This body carries an M.2 drive into a gateway's bay and takes away its 8 W. Sizes in mm: x from the open end, y from the centreline, z from the underside.

- Bay guides: 29.7 wide, 8.0 high; they cool and earth it.
- Card: 22 wide, 0.8 thick, shoulders x 0, underside z 4.15; 1.5 parts both faces.
- M3 standoff, 2 high: x 26, 38, 56, 76 or 106.
- Pad: 16 wide, x 5.5–102.5, 1.2 squeezed, under 1.35 chips; 6.5 holes at x 26, 38, 56 and 76.
- Lid: 23.8 wide, x 3.35–109.75, top z 7.8; flanges down to z 2.8 over x 10.5–103; tongues to x 1.3, z 5.35–6.58; tab 11 wide; M2.5 dish, 5.8 across, x 112, z 6.09.
- Sliding front: legs y 9.1–10.3, z 2.2–6.4; hooks to y 11.3, z 2.5–4.7, stopped at x 111.4; guides y 3, 1.5 wide, 0.9 high, to x 106.4; stop face x 116.5.
- Springs: 3 across, y 6.7, z 3.6, from x 111.3.
- 30 N lengthwise, 45 N sideways; 50,000 yearly.

Heat, earthing and threads call for metal, and 50,000 a year pays for a die. I choose die-cast aluminium A380, with only the M3 and M2.5 holes drilled afterwards.

The card's underside at 4.15, less 1.35 of chip and 1.2 of pad, leaves a floor of 1.6 mm. Round the standoffs it rises to seats at 2.15, so a 2 mm standoff meets the card. That is still 0.5 mm below the deepest parts.

At the open end, lugs carry the card's edges, cheeks 22.4 mm apart centre it and keepers stop it lifting. A bridge 3.2 mm long holds the lid's tongues.

The rails are 29.4 mm wide, chamfered 1 mm to find the guides.

The end block has a slot for each leg and a blind seat for each spring. Windows from below form the hook catches, undercut 15° so that a pull draws the hooks in. The drive pocket has 2° of draft and the slots 1°. The block is cored beside the screw.

The part in CadQuery (millimetres):

```python
"""Frame."""

import cadquery as cq
from math import hypot, radians, tan

CARD_W = 22
CARD_T = 0.8
CARD_TONGUE = 4
CHIP_H = 1.35
CARD_LENGTHS = (30, 42, 60, 80, 110)
SQUEEZE = 0.2
FLOOR_PAD_T = 1.5
FRAME_L = 116.5
FRAME_H = 7.8
RAIL_Y, GROOVE_Y, FOOT_Y, NOSE = 14.7, 13.2, 13.7, 1.0  # the rails run in the host's bay, and earth the tray by bare lands
FOOT_Z, GROOVE_Z0, GROOVE_Z1, BEAD_Z = 1.2, 2.0, 5.7, 7.1
DRAFT, RAIL_SLOPE = 2, 0.1  # draft in the pockets and on the rails
FLOOR, BRIDGE_L, BRIDGE_T = 1.6, 3.2, 1.1
WINDOW_END, WINDOW_Y, WELL_Y = 110, 12.2, 10.8
RELIEF_L, RELIEF_Y, RELIEF_R = 4.0, 12.4, 1.5
CARD_Z, CARD_PLAY = FLOOR + (1 - SQUEEZE) * FLOOR_PAD_T + CHIP_H, 0.2
LUG_T, LUG_Y, LUG_Z0, LUG_Z1 = 1.0, 10.4, 3.3, 4.9  # their inner corners are rebated to carry the M.2 card's edges
CHEEK_X0, CHEEK_X1, CHEEK_Y = 2.2, 7, CARD_W / 2 + CARD_PLAY  # they centre the M.2 card
LEDGE_Z = 5.2  # on the cheeks, for the cover's front end
KEEPER_X, KEEPER_LAND, KEEPER_Y0, KEEPER_Y1 = 1.2, 0.6, 10.3, 11.1  # they hold the card down on the lugs
SEAT_D, SEATS = 5.5, [length - CARD_TONGUE for length in CARD_LENGTHS]  # one seat for each M.2 length
MARK_X, MARK_Y, MARK_L, MARK_W, MARK_DEPTH = 11, -9.2, 3.5, 1.6, 0.3  # beside the pad, marks the side of the card's key
SOCKET_Y0, SOCKET_Y1, SOCKET_PLAY, SOCKET_DRAFT = 7.8, 10.5, 0.12, 1  # slots that guide the cap's legs
CATCH_X0, CATCH_X1, CATCH_Y0, CATCH_Y1, CATCH_H = 108.5, 111.6, 10, 12.1, 5.1  # windows for the hooks
CATCH_DRAFT, CATCH_RAKE = 3, 15  # the catches are undercut, so that a pull draws the hooks in deeper
TRACK_Y, TRACK_W, TRACK_H = 3.0, 1.7, 1.1  # grooves that guide the cap sideways
CORE_X, CORE_L, CORE_H = 113.2, 4.2, 4.6  # coring of the end block
SHEET = 0.61
SEAM = 0.25
FRONT_SEAM = 0.15  # play between cover and bridge
COVER_X0 = BRIDGE_L + FRONT_SEAM
TAB_W = 11
TAB_ROOT_R = 1.2
TAB_RECESS = 0.75
SCREW_X = 112
DISH_D = 5.8
DISH_H = 1.1
DISH_PLAY = 0.25
DISH_SEAT_Z = FRAME_H - SHEET - DISH_H
PIP_X = 108.2
CAP_X = 120.4
LEG_Y1 = 10.3
LEG_Z0 = 2.2
LEG_Z1 = 6.4
LEG_L = 11
RIB_T = 0.9
HOOK_Z = 3.6
TRAVEL = CAP_X - RIB_T - FRAME_L
SPRING_Y, SPRING_Z, SPRING_D = 6.7, HOOK_Z, 3  # level with the hooks, so that the cap stands square
SPRING_X = 111.3
SPRING_BORE = SPRING_D + 0.8
COVER_SCREW = (2.5, 0.45, 5, 4.6, 1.1)
SPACER_H = 2
SPACER_STUD = (3, 0.5, 2)  # thread, pitch, length
SEAT_Z = CARD_Z - SPACER_H


def patch(u0, u1, v0, v1, radius=0):
    """A sketch of a rectangle between four edges."""
    sketch = cq.Sketch().push([((u0 + u1) / 2, (v0 + v1) / 2)]).rect(u1 - u0, v1 - v0).reset()
    return sketch.vertices().fillet(radius).reset() if radius else sketch


def corners(body, *points):
    """The lengthwise edges of a body at these points of its section, on both sides."""
    return body.edges("|X").filter(
        lambda edge: any(hypot(abs(edge.Center().y) - y, edge.Center().z - z) < 0.01 for y, z in points)
    )


def raked(x, y):
    """The point at y on the undercut face of a hook or catch, which passes the leg's outer face at x."""
    return x + (y - LEG_Y1) * tan(radians(CATCH_RAKE)), y


def hook_windows():
    """The two windows in the frame's underside, whose rear walls stop the cap's hooks."""
    return (
        cq.Workplane("XY")
        .polyline([(CATCH_X0, CATCH_Y0), raked(CATCH_X1, CATCH_Y0), raked(CATCH_X1, CATCH_Y1), (CATCH_X0, CATCH_Y1)])
        .close()
        .extrude(CATCH_H, taper=CATCH_DRAFT)
        .edges("not(<Z or >Z)")
        .fillet(0.3)
        .mirror("XZ", union=True)
    )


def leg_sockets():
    """The two sockets in the frame's end block, each a slot right through for a leg and a blind seat for a spring."""
    end = cq.Workplane("YZ", origin=(FRAME_L, 0, 0))
    slot = end.placeSketch(
        patch(SOCKET_Y0, SOCKET_Y1, LEG_Z0 - SOCKET_PLAY, LEG_Z1 + SOCKET_PLAY, 0.3)
    ).extrude(WINDOW_END - SEAM - FRAME_L, taper=SOCKET_DRAFT)
    seat = (
        cq.Workplane("YZ", origin=(FRAME_L, 0, 0))
        .moveTo(SPRING_Y, SPRING_Z)
        .circle(SPRING_BORE / 2)
        .extrude(SPRING_X - FRAME_L, taper=DRAFT)
    )
    return slot.union(seat).mirror("XZ", union=True)


def make_casting():
    """The frame before it is drilled and tapped."""
    # Bar with a rail along each corner
    foot, lip, root = (RAIL_Y, FOOT_Z), (RAIL_Y, GROOVE_Z0 - RAIL_SLOPE), (GROOVE_Y, GROOVE_Z0)
    throat, cove, edge = (GROOVE_Y, GROOVE_Z1), (GROOVE_Y, BEAD_Z), (GROOVE_Y - RAIL_SLOPE, FRAME_H)
    bead = [(RAIL_Y, GROOVE_Z1 + RAIL_SLOPE), (RAIL_Y, BEAD_Z - 2 * RAIL_SLOPE)]
    side = [(FOOT_Y, 0), foot, lip, root, throat, *bead, cove, edge]
    frame = cq.Workplane("YZ").polyline([*side, *[(-y, z) for y, z in reversed(side)]]).close().extrude(FRAME_L)
    frame = corners(frame, foot, *bead, cove).fillet(0.5)
    frame = corners(frame, lip, root, throat, edge).fillet(0.25)

    # Lead-in on the rails
    frame = frame.cut(
        cq.Workplane("XY").pushPoints([(0, RAIL_Y), (0, -RAIL_Y)]).polygon(4, 2 * NOSE).extrude(FRAME_H)
    )

    # Drive pocket, clear of the card's parts, and in its floor a well for the pad, round the seats
    pocket = (
        cq.Workplane("XY", origin=(0, 0, FRAME_H))
        .placeSketch(patch(BRIDGE_L, WINDOW_END, -WINDOW_Y, WINDOW_Y))
        .extrude(SEAT_Z - FRAME_H, taper=DRAFT)
        .edges("<Z and |X")
        .fillet(0.5)
    )
    well = (
        cq.Workplane("XY", origin=(0, 0, FLOOR))
        .placeSketch(patch(-RELIEF_L, SEATS[-1] - SEAT_D / 2, -WELL_Y, WELL_Y, 1))
        .extrude(SEAT_Z - FLOOR)
        .edges("<Z")
        .fillet(0.5)
    )
    seats = (
        cq.Workplane("XY", origin=(0, 0, FLOOR))
        .pushPoints([(x, 0) for x in SEATS[:-1]])
        .circle(SEAT_D / 2)
        .extrude(SEAT_Z - FLOOR, taper=DRAFT)
    )
    frame = frame.cut(pocket).cut(well).union(seats)

    # Key mark
    frame = frame.cut(
        cq.Workplane("XY", origin=(0, 0, FLOOR))
        .moveTo(MARK_X, MARK_Y)
        .slot2D(MARK_L, MARK_W)
        .extrude(-MARK_DEPTH, taper=DRAFT)
    )

    # Open end: the mouth under the bridge, in it lugs, cheeks and keepers round the card's edges, and the relief from below
    land, roof = CARD_Z + CARD_T + CARD_PLAY, FRAME_H - BRIDGE_T
    frame = frame.cut(
        cq.Workplane("YZ").placeSketch(patch(-WINDOW_Y, WINDOW_Y, SEAT_Z, roof)).extrude(RELIEF_L, taper=DRAFT)
    )
    lug = (
        cq.Workplane("YZ")
        .polyline([
            (LUG_Y, LUG_Z0),
            (RELIEF_Y, LUG_Z0),
            (RELIEF_Y, LUG_Z1),
            (CHEEK_Y, LUG_Z1),
            (CHEEK_Y, CARD_Z),
            (LUG_Y, CARD_Z),
        ])
        .close()
        .extrude(LUG_T)
    )
    lug = corners(lug, (CHEEK_Y, LUG_Z1)).fillet(0.5)
    lug = corners(lug, (LUG_Y, CARD_Z)).fillet(0.2)
    frame = frame.union(lug.mirror("XZ", union=True))
    for front, top in ((CHEEK_X0, LUG_Z1), (COVER_X0, LEDGE_Z)):
        cheek = (
            cq.Workplane("XY", origin=(0, 0, SEAT_Z))
            .placeSketch(patch(front, CHEEK_X1, CHEEK_Y, GROOVE_Y - 0.2, 0.3))
            .extrude(top - SEAT_Z)
        )
        frame = frame.union(cheek.mirror("XZ", union=True))
    keeper = (
        cq.Workplane("XZ", origin=(0, -KEEPER_Y0, 0))
        .polyline([(KEEPER_X, roof), (KEEPER_X, land), (KEEPER_X + KEEPER_LAND, land), (BRIDGE_L, roof)])
        .close()
        .extrude(KEEPER_Y1 - KEEPER_Y0)
    )
    frame = frame.union(keeper.mirror("XZ", union=True))
    frame = frame.cut(
        cq.Workplane("XY")
        .placeSketch(patch(-RELIEF_L, RELIEF_L, -RELIEF_Y, RELIEF_Y, RELIEF_R))
        .extrude(LUG_Z0, taper=DRAFT)
    )

    # Recess for the cover's tab and its dish
    tab_y, root_r = TAB_W / 2 + SEAM, TAB_ROOT_R - SEAM
    recess = (
        cq.Workplane("XY", origin=(0, 0, FRAME_H))
        .moveTo(PIP_X, -WELL_Y)
        .lineTo(WINDOW_END, -WELL_Y)
        .lineTo(WINDOW_END, -tab_y - root_r)
        .tangentArcPoint((WINDOW_END + root_r, -tab_y), relative=False)
        .lineTo(CAP_X, -tab_y)
        .lineTo(CAP_X, tab_y)
        .lineTo(WINDOW_END + root_r, tab_y)
        .tangentArcPoint((WINDOW_END, tab_y + root_r), relative=False)
        .lineTo(WINDOW_END, WELL_Y)
        .lineTo(PIP_X, WELL_Y)
        .close()
        .extrude(-TAB_RECESS, taper=DRAFT)
    )
    dish = cq.Solid.makeCone(
        DISH_D / 2 + DISH_PLAY, DISH_D / 2 + DISH_PLAY + DISH_H, DISH_H, pnt=cq.Vector(SCREW_X, 0, DISH_SEAT_Z)
    )
    frame = frame.cut(recess).cut(cq.Workplane(obj=dish))

    # End block: sockets, hook windows, grooves that end where the cap is home, and coring beside the screw
    track = (
        cq.Workplane("XY")
        .placeSketch(
            patch(CAP_X - TRAVEL - LEG_L - 0.05, CAP_X, TRACK_Y - TRACK_W / 2, TRACK_Y + TRACK_W / 2, 0.3)
        )
        .extrude(TRACK_H, taper=DRAFT)
        .mirror("XZ", union=True)
    )
    core = (
        cq.Workplane("XY")
        .moveTo(CORE_X, TRACK_Y)
        .slot2D(CORE_L, TRACK_W - 0.1)
        .extrude(CORE_H, taper=DRAFT)
        .edges(">Z")
        .fillet(0.6)
        .mirror("XZ", union=True)
    )
    return frame.cut(leg_sockets()).cut(hook_windows()).cut(track).cut(core)


casting = make_casting()
result = (
    casting.copyWorkplane(cq.Workplane("XY", origin=(0, 0, FRAME_H)))
    .pushPoints([(x, 0) for x in SEATS])
    .hole(SPACER_STUD[0])
    .pushPoints([(SCREW_X, 0)])
    .hole(COVER_SCREW[0])
)
```
